A 300 kg engine hangs on the front of this shaft and turns with it. Zero is the rear face of a 12.7 mm head plate with a 40.4 mm hole, welded on. The weight acts 267 mm ahead of zero; torque reaches 147 N m. Going back: a 55 mm shaft seal from 37 to 45 mm; two taper roller bearings, bore 45 mm, 15 mm wide, with their outer faces at 47 and 173.3 mm; a shim and spacer up to 182.4 mm; then a bronze wheel hub 40 mm long, bore 30 mm, with an 8 mm keyway for a 36 mm long, 7 mm high key. Everything slides on from behind, and a 24 mm high M20 nut over a 3 mm washer must set the bearings' play. A cover closes at 255.9 mm. Slow hand turning, in grease. 1,000 a year.

The bending peaks at the front bearing: 2,940 N x 321 mm = 945 N m, or 106 MPa in a 45 mm journal. C45 carries that with margin. It must be preheated for the weld to the plate.

The shaft is turned with diameters falling to the rear, so each part slides over the next. A 40 mm nose enters the plate and ends 1 mm below its front face, which leaves room for weld. A 55 mm collar backs the plate, runs in the seal and stops the front cone. With the nose's chamfer the front weld is 2 mm deep at most, and it must not carry the engine alone: 2,940 N x 267 mm = 785 N m at the plate would put about 300 MPa in it. A 6 mm fillet weld must also run all round the collar, against the plate's rear face; by itself it sees 79 MPa.

The journal ends at 179.4 mm, 3 mm short of the wheel's hub, so the nut squeezes hub, spacer and cones and not a shoulder. The 30 mm tail has a milled keyway, 4 mm deep and open to the rear, so the key goes in last. A 16.4 mm relief separates it from the M20 thread.

The part in CadQuery (millimetres):

```python
"""Spindle, along z, with its rear toward +z. The brief's zero, the rear face of the head plate, is at z = HEAD_X = -113."""

import cadquery as cq

PLATE_10 = 9.53
PLATE_13 = 12.7
POST = (88.9, 50.8)
SLEEVE_X = -76
JOURNAL = 45
SEAL_W, SEAL_GAP = 8, 2
CONE_X = SLEEVE_X + SEAL_W + SEAL_GAP
SLIP = 0.05
CONE_SLIP = 0.02
FACE = 22
WHEEL_L = 40
BOX = (88.9, 127)
BOX_FRONT = POST[0] / 2 + PLATE_10
BOX_X = BOX_FRONT + BOX[0] / 2
HEAD_X, COLLAR_D = -113, 55
NOSE_D = 40
TAIL_D = 30
NUT_D = 20
RELIEF_D = 16.4
RELIEF_L = 5
KEY_W, KEY_H, KEY_L, KEY_SUNK = 8, 7, 36, 4  # DIN 6885 key
WHEEL_BACK = BOX_X + FACE / 2
TAIL_X = WHEEL_BACK - WHEEL_L - 3  # the journal ends short of the hub, so that the nut sets the bearings' play
TAIL_END, SPINDLE_END = WHEEL_BACK - RELIEF_L, WHEEL_BACK + 31
NOSE_X = HEAD_X - PLATE_13 + 1
NOSE = [(NOSE_D - 2, NOSE_X), (NOSE_D, NOSE_X + 1), (NOSE_D, HEAD_X), (COLLAR_D, HEAD_X)]


def turned(profile):
    """A round piece about z, from its (diameter, z) corners."""
    return (
        cq.Workplane("XZ")
        .polyline([(d / 2, z) for d, z in profile])
        .close()
        .revolve(360, (0, 0, 0), (0, 1, 0))
    )


def spindle_profile():
    """(diameter, z) from the collar to the threaded end; the chamfers lead it into seal, cones and wheel."""
    journal, tail, thread = JOURNAL - CONE_SLIP, TAIL_D - SLIP, TAIL_END + RELIEF_L
    return [(COLLAR_D, CONE_X - 2), (COLLAR_D - 1.5, CONE_X), (journal + 1, CONE_X), (journal, CONE_X + 0.5), (journal, TAIL_X - 1), (journal - 2, TAIL_X),
            (tail + 1.6, TAIL_X), (tail, TAIL_X + 0.8), (tail, TAIL_END - 2), (tail - 2, TAIL_END), (RELIEF_D, TAIL_END), (RELIEF_D, thread), (NUT_D, thread),
            (NUT_D, SPINDLE_END - 2), (NUT_D - 4, SPINDLE_END)]


# open keyway
keyway = (
    cq.Workplane("YZ", origin=(TAIL_D / 2 - KEY_SUNK, 0, WHEEL_BACK - KEY_L / 2))
    .slot2D(KEY_L + KEY_W, KEY_W, 90)
    .extrude(KEY_H)
)

spindle = turned([(0, NOSE_X), *NOSE, *spindle_profile(), (0, SPINDLE_END)]).cut(keyway)

result = spindle
```
